Four posts carry a plate with a small pick-and-place axis above a machine table. They stand 90 mm apart one way and 505 mm the other. An M12 stud rises 20 mm from the table under each. The plate is 16 mm thick with its underside 354 mm above the table. It sits between two M12 nuts, 10.8 mm high, on an 80 mm stud that enters the post by 20 mm and is held there by thread lock, and must be adjustable in height for levelling. The whole tower weighs about 12 kg; the axis pushes sideways with 20 N, and the plate may sway 0.2 mm. Production takes 120 posts a year, used indoors in flux vapour.

Weight is no issue here; sway is. With 20 mm hexagon steel bar and the top taken as free to turn, four posts give 20 x 354³ / (4 x 3 x 206,000 x 9,620) = 0.04 mm, well inside 0.2.

Hexagon bar needs no machining on its sides, and a spanner can tighten it on its stud. Round bar would need flats milled for that. So the post is sawn, faced square to length and tapped at both ends in the lathe, and nickel-plated against the vapour. The facing matters: a foot left 0.1 mm out of square over its 20 mm would rock on the table and lean the post by 354 x 0.1 / 20 = 1.8 mm at the plate.

The length is 324 mm. That leaves 354 - 324 - 10.8 = 19.2 mm under the lower nut for levelling, and the upper stud still ends 3.2 mm above the top nut. The M12 threads are 23 mm deep, so a stud that enters 20 mm never bottoms.

CAD program (build123d, mm):

```python
"""Tower post."""

from build123d import *

TOP = (0, 0, 1)
UNDER = (0, 0, -1)
HANGING = (Align.CENTER, Align.CENTER, Align.MAX)
CUT = Mode.SUBTRACT
PITCH = {3: 0.5, 4: 0.7, 5: 0.8, 6: 1, 8: 1.25, 10: 1.5, 12: 1.75, 16: 2}  # ISO 261, coarse
TOWER_POST_AF = 20
TOWER_POST_L = 324
TOWER_STUD = (80, 20)


def spots(side, level, pattern=((0, 0),), about=(0, 0)):
    """Places on a face that looks to that side; the pattern is in the two other axes, in the order x, y, z."""
    axis = [abs(v) for v in side].index(1)
    points = [[about[0] + u, about[1] + v] for u, v in pattern]
    return [Plane(p[:axis] + [level] + p[axis:], z_dir=side).location for p in points]


def bore(places, d, depth):
    with Locations(*places):
        Cylinder(d / 2, depth, align=HANGING, mode=CUT)


def tapped(places, m, depth, pitches=PITCH):
    """A blind thread, and the tap drill's two pitches beyond it."""
    bore(places, m, depth)
    bore(places, round(m - pitches[m], 1), depth + 2 * pitches[m])


def hexagon(across, z0, z1, mode=Mode.ADD):
    with BuildSketch(Plane.XY.offset(z0)) as sketch:
        RegularPolygon(across / 2, 6, major_radius=False)
    extrude(sketch.sketch, z1 - z0, mode=mode)


with BuildPart() as post:
    hexagon(TOWER_POST_AF, 0, TOWER_POST_L)
    tapped(spots(UNDER, 0) + spots(TOP, TOWER_POST_L), 12, TOWER_STUD[1] + 3)

result = post.part
```
